Chips must be kept out of the jaw slot of a machine-loading gripper. At each end the slot is open below the jaw, and this part fills that opening. Take the slot's floor and the body's outer face as datums.

- The slot is 19 mm wide. Its floor runs 9 mm inward from the outer face, then drops into a pocket where the jaw's lobe moves.
- A blind hole in the floor, 5 mm wide and 4.5 mm deep, lies 4.5 mm in from the outer face on the slot's middle line.
- The jaw's pivot is 23.5 mm above the floor and 11 mm in. The jaw's hub has a 9 mm radius, and with the jaw open its flat side lies 14.5 mm above the floor.
- The part may rub on the jaw but must not jam or mark it. Coolant mist and oil are usual.
- It should need no screw, and come out when the jaw is removed. 600 a year.

The jaw itself can hold this part. A block with a peg underneath drops into the floor's hole, and the jaw above leaves too little room for the peg to climb out. Once the jaw is gone, the block lifts out by hand.

The height is 14.35 mm, 0.15 mm under the open jaw's flat side, which leaves chips little room. The width of 18.8 mm gives 0.1 mm each side. Its 8 mm thickness stays 0.5 mm inside the outer face and 0.5 mm short of the pocket.

Black acetal slides on steel without marking it and stands oil and coolant. At 600 a year a mould wouldn't pay for so plain a block, so it is milled with its peg up and then faced to height. The peg is 4.9 mm thick and 4 mm long, loose in its hole and short of the bottom, with a chamfered end.

The model, in OpenSCAD:

```openscad
// Wiper cover. The jaw traps it on its peg; it lifts out once the jaw is removed.
//
// The slot's floor is z = 0, and the peg's axis is the z axis, 4.5 mm in from the body's outer face.
// SLOT_Z and PIVOT_Z are heights over the body's lower end, 124 mm under that floor.

$fn = 96;

EDGE = 0.5;
SLOT_W = 19;
SLOT_Z = 124;
PIVOT_Z = 147.5;
HUB_R = 9;
COVER_W = SLOT_W - 0.2;
COVER_T = 8;
COVER_H = PIVOT_Z - HUB_R - 0.15 - SLOT_Z;
PEG_D = 4.9;
PEG_L = 4;
eps = 0.01;

module peg() {
    rotate_extrude()
        polygon([
            [0, -PEG_L],
            [PEG_D / 2 - EDGE, -PEG_L],
            [PEG_D / 2, -PEG_L + EDGE],
            [PEG_D / 2, eps],
            [0, eps]
        ]);
}

union() {
    translate([-COVER_W / 2, -COVER_T / 2, 0])
        cube([COVER_W, COVER_T, COVER_H]);
    peg();
}
```
